Rear half of a gas flow controller's case, carrying circuit board and cable. Datum: midway between the ports, x toward the inlet, y to the front, z up from the port faces.

- Body: 62 x 32 mm, top at z = 28, M3 threads in its back at x = ±10, z = 16, their mouths countersunk to 4.2 for the screw heads. End blocks start at x = ±32, top at z = 28.
- Front half: screwed to the body's front; meets this half at y = -8.3 on the roof, 3.5 at the ends. Its M3 roof screw enters this half at (19.3, -3.4).
- Board: 62 wide, z = 57 to 132, cut away beyond x = 13 above z = 106, rear face at y = -7.8, M2.5 screws at (x, z) = (±26.5, 61), (26.5, 102), (-26.5, 114).
- Cable gland M12 x 1: inlet end, y = -4, z = 115, thread 4.5 long, nut 2.5. Pull 60 N.
- Push on the case: 100 N at z = 130.
- The flow direction must show.
- Room: 105 x 43, 150 high.
- Cleanroom, no process gas. 3,000 a year.

Four board supports and a screw lug would be welded extras on folded sheet. At 3,000 a year a zinc die casting brings them in one shot, and paint finishes it for the cleanroom. Walls are 1.2 mm, the roof 2, with 1.3° of draft.

The push tips the case about its screws. The two sides of the body are some 33 mm apart, so 100 N x 114 mm / 33 mm = 345 N, or 173 N for each of two screws. A skirt 1.1 mm thick runs down the body's back to take it. It is 61.6 long and fits between the end blocks.

The gland's hole is 12.2 and reaches y = 2.1, so it lies wholly in this half and doesn't cut the seam. The 1.2 wall leaves thread enough for the nut.

Bosses 5 mm long hold the board off the wall. The lug, 8 wide and 4 thick, reaches under the front half's roof for its screw. A raised arrow shows the flow.

The model, in CadQuery:

```python
"""Back cover."""

from math import radians, sqrt, tan
import cadquery as cq

BLOCK_H = 28
BODY_W = 32
COVER_L, COVER_W, COVER_H, COVER_R, CORNER_R = 67.5, 28, 135, 3.5, 0.8
WALL, ROOF, DRAFT = 1.2, 2, 1.3
SLOPE = tan(radians(DRAFT))
TOP_SEAM_Y, SIDE_SEAM_Y, SEAM_STEP_Z, SEAM_GAP = -8.3, 3.5, COVER_H - 3, 0.2
COVER_Z = BLOCK_H + 0.3
SKIRT_L, SKIRT_T, SKIRT_Z = 61.6, 1.1, 1
SKIRT_Y = BODY_W / 2 + SKIRT_T
SKIRT_RISE = 5  # the slope from the skirt in to the case
SKIRT_SCREW_PITCH, SKIRT_SCREW_Z, SKIRT_HOLE = 20, 16, 4.2
TOP_SCREW = (19.3, -3.4)
COVER_SCREW_HEAD = 6
LUG_W, LUG_T = 8, 4
ARROW_L, ARROW_W, ARROW_T, ARROW_Z = 24, 8, 0.3, 45  # cast flow arrow, as the ports fit either way round
BOARD_Y = -7.8
BOARD_Z = 57
BOARD_HOLES = [(-26.5, 4), (26.5, 4), (26.5, 45), (-26.5, 57)]
BOSS_D, BOSS_DEPTH = 5.4, 4.8
GLAND_Y = -4
GLAND_Z = 115
GLAND_HOLE = 12.2


def cover_form(wall=0, roof=0):
    """The drafted outside of a cover, or with wall and roof its inside."""
    face = wall - COVER_W / 2
    length = COVER_L - 2 * wall - 2 * SLOPE * (SIDE_SEAM_Y - face)
    top = COVER_H - roof - SLOPE * (TOP_SEAM_Y - face)
    grow = SLOPE * COVER_W
    return (
        cq.Workplane("XY")
        .wedge(length, COVER_W, top, -grow, -grow, length + grow, top + grow, centered=(True, False, False))
        .translate((0, face, 0))
        .faces("<Y").edges("not <Z").fillet(COVER_R - wall)
        .edges().filter(lambda e: e.Center().z > top - 2 and abs(e.Center().x) > length / 2 - 2)
        .fillet(CORNER_R)
    )


def cover_skirt():
    """The tongue that steps out over the body and runs down its side."""
    near, far, case = -BODY_W / 2, -SKIRT_Y, 0.5 - COVER_W / 2
    section = [(near, SKIRT_Z), (far, SKIRT_Z), (far, COVER_Z + 0.6), (case, COVER_Z + SKIRT_RISE), (case, COVER_Z), (near, COVER_Z - 0.2)]
    return (
        cq.Workplane("YZ")
        .polyline(section).close()
        .extrude(SKIRT_L / 2, both=True)
        .edges("|Y").fillet(1)
    )


def cover_half():
    """The seam runs near the back across the top, and steps forward to clear the gland down the ends."""
    gap, far = -SEAM_GAP / 2, -COVER_W / 2
    seam = [(far, COVER_Z), (far, COVER_H + 1), (TOP_SEAM_Y + gap, COVER_H + 1), (TOP_SEAM_Y + gap, SEAM_STEP_Z + gap),
            (SIDE_SEAM_Y + gap, SEAM_STEP_Z + gap - 1), (SIDE_SEAM_Y + gap, COVER_Z + 0.6)]
    arrow = (
        cq.Workplane(cq.Plane((0, far, ARROW_Z), (-1, 0, 0), (0, -1, 0)))
        .rect(ARROW_L, ARROW_W / 3).extrude(ARROW_T)
        .center(ARROW_L / 2, 0).polygon(3, 2 * ARROW_W / sqrt(3)).extrude(ARROW_T)
    )
    return (
        cover_form()
        .cut(cover_form(WALL, ROOF))
        .intersect(cq.Workplane("YZ").polyline(seam).close().extrude(COVER_L, both=True))
        .union(cover_skirt())
        .union(arrow)
        .copyWorkplane(cq.Workplane("XZ", origin=(0, -SKIRT_Y, SKIRT_SCREW_Z)))
        .pushPoints([(-SKIRT_SCREW_PITCH / 2, 0), (SKIRT_SCREW_PITCH / 2, 0)])
        .cskHole(SKIRT_HOLE, COVER_SCREW_HEAD, 90, depth=2 * SKIRT_T)
    )


def on_roof(x, y):
    return (x, y, COVER_H - SLOPE * (y - TOP_SEAM_Y))


ROOF_SEAT = cq.Plane(on_roof(*TOP_SCREW), (1, 0, 0), (0, SLOPE, 1))
GLAND_SEAT = cq.Plane((COVER_L / 2 - SLOPE * (SIDE_SEAM_Y - GLAND_Y), GLAND_Y, GLAND_Z), (0, 0, 1), (1, -SLOPE, 0))
BOSSES = [(z, x) for x, z in BOARD_HOLES]  # on the ZX plane


def back_casting():
    """The back cover with its lug for the top screw and its bosses for the board."""
    floor = WALL - COVER_W / 2
    tip_x, tip_y, tip_z = on_roof(TOP_SCREW[0], TOP_SCREW[1] + LUG_W / 2)
    reach = tip_y - floor
    grow = SLOPE * reach
    lug = (
        cq.Workplane("XY")
        .wedge(LUG_W + 2 * grow, reach, LUG_T + 2 * grow, grow, grow, grow + LUG_W, grow + LUG_T, centered=(True, False, True))
        .translate((tip_x, floor, tip_z - ROOF - LUG_T / 2))
    )
    boss = cq.Solid.makeCone(BOSS_D / 2 + 0.2, BOSS_D / 2, BOARD_Y - floor)
    bosses = (
        cq.Workplane("ZX", origin=(0, floor, BOARD_Z))
        .pushPoints(BOSSES)
        .eachpoint(lambda loc: boss.moved(loc), True)
    )
    return cover_half().union(lug).union(bosses)


result = (
    back_casting()
    .copyWorkplane(cq.Workplane(ROOF_SEAT))
    .hole(3, ROOF + 2 * LUG_T)
    .copyWorkplane(cq.Workplane("ZX", origin=(0, BOARD_Y, BOARD_Z)))
    .pushPoints(BOSSES)
    .hole(2.5, BOSS_DEPTH)
    .copyWorkplane(cq.Workplane(GLAND_SEAT))
    .hole(GLAND_HOLE, 2 * WALL)
)
```
